A service robot carries its battery low, on top of its three wheel blocks. This part holds the pack there.

Datum: the robot's vertical axis and the blocks' top faces; −y is the front.

- Pack: 220 (x) × 150 (y) × 160 mm, 6.5 kg, centred on the axis. It must not slide when the robot brakes at 2 m/s².
- Blocks: one M5 thread each, at (0, 166) and (±144, −83).
- A strap over the pack is held by four M4 screws from above, at (±126, ±12). They need threads here.
- Four column posts, 30 mm square, pass at (±75, ±112).
- Motors 57 mm across lie under the pack, 1.5 mm below the blocks' top faces.
- Dry indoor use; 1,000 a year.

The pack must sit on three points that all lie outside its own footprint, with almost no height below. A flat sheet does that: 2 mm galvanised steel, laser-cut and bent, with no tool to pay off.

The plate reaches the blocks with two tabs in front, outside the column posts, and a 50 mm tongue at the rear, between them. The tongue carries about a third of the 64 N weight: 21 N × 91 mm/(50 × 2²/6) = 57 MPa, well below yield.

Four lips, each 60 mm wide and 18 mm above the plate, stand along the pack's long sides with 0.5 mm of play. They take the 13 N of braking fore and aft; the strap holds the pack sideways and down.

Two millimetres is too thin for a good M4 thread, so the strap's holes are 5.4 mm, for self-clinching nuts. The holes for the blocks are 5.5 mm.

The part in CadQuery (millimetres):

```python
"""Battery tray."""

from math import cos, radians, sin
import cadquery as cq

CLEAR = {3: 3.4, 4: 4.5, 5: 5.5, 6: 6.6}
CLINCH_HOLE = 5.4
WHEEL_ANGLES = (60, 180, 300)
MOTOR_FACE = 144
BLOCK_L = 44
TRAY = 2
TRAY_SCREW_R = MOTOR_FACE + BLOCK_L / 2
BATTERY = (220, 150, 160)
STRAP_SCREWS = [(x, y) for x in (-126, 126) for y in (-12, 12)]


def polar(r, angle):
    return r * cos(radians(angle)), r * sin(radians(angle))


def rounded_plate(width, height, x=0, y=0):
    return cq.Workplane("XY", origin=(x, y, 0)).rect(width, height).extrude(TRAY).edges("|Z").fillet(8)


def channel(x, length, width, height, inside):
    """A sheet that is bent up square at both ends, width across its outside."""
    outer = (
        cq.Workplane("XY", origin=(x, 0, 0))
        .box(length, width, height, centered=(False, True, False))
        .edges("|X and <Z")
        .fillet(inside + TRAY)
    )
    inner = (
        cq.Workplane("XY", origin=(x, 0, TRAY))
        .box(length, width - 2 * TRAY, height - TRAY, centered=(False, True, False))
        .edges("|X and <Z")
        .fillet(inside)
    )
    return outer.cut(inner)


TRAY_SCREWS = [polar(TRAY_SCREW_R, a - 90) for a in WHEEL_ANGLES]


def make_battery_tray():
    """Lies on the three wheel blocks; four lips locate the pack."""
    lip = BATTERY[1] / 2 + 0.5 + TRAY / 2
    tray = rounded_plate(290, 2 * lip - 14)
    for x, y in TRAY_SCREWS[::2]:
        tray = tray.union(rounded_plate(46, 50, 0.92 * x, y + 14))
    tray = tray.union(rounded_plate(50, 124, 0, TRAY_SCREW_R - 50))
    for x in (-100, 40):
        tray = tray.union(channel(x, 60, 2 * lip + TRAY, 20, TRAY))

    top = cq.Workplane("XY", origin=(0, 0, TRAY))
    tray = tray.copyWorkplane(top).pushPoints(TRAY_SCREWS).hole(CLEAR[5])
    return tray.copyWorkplane(top).pushPoints(STRAP_SCREWS).hole(CLINCH_HOLE)


result = make_battery_tray()
```
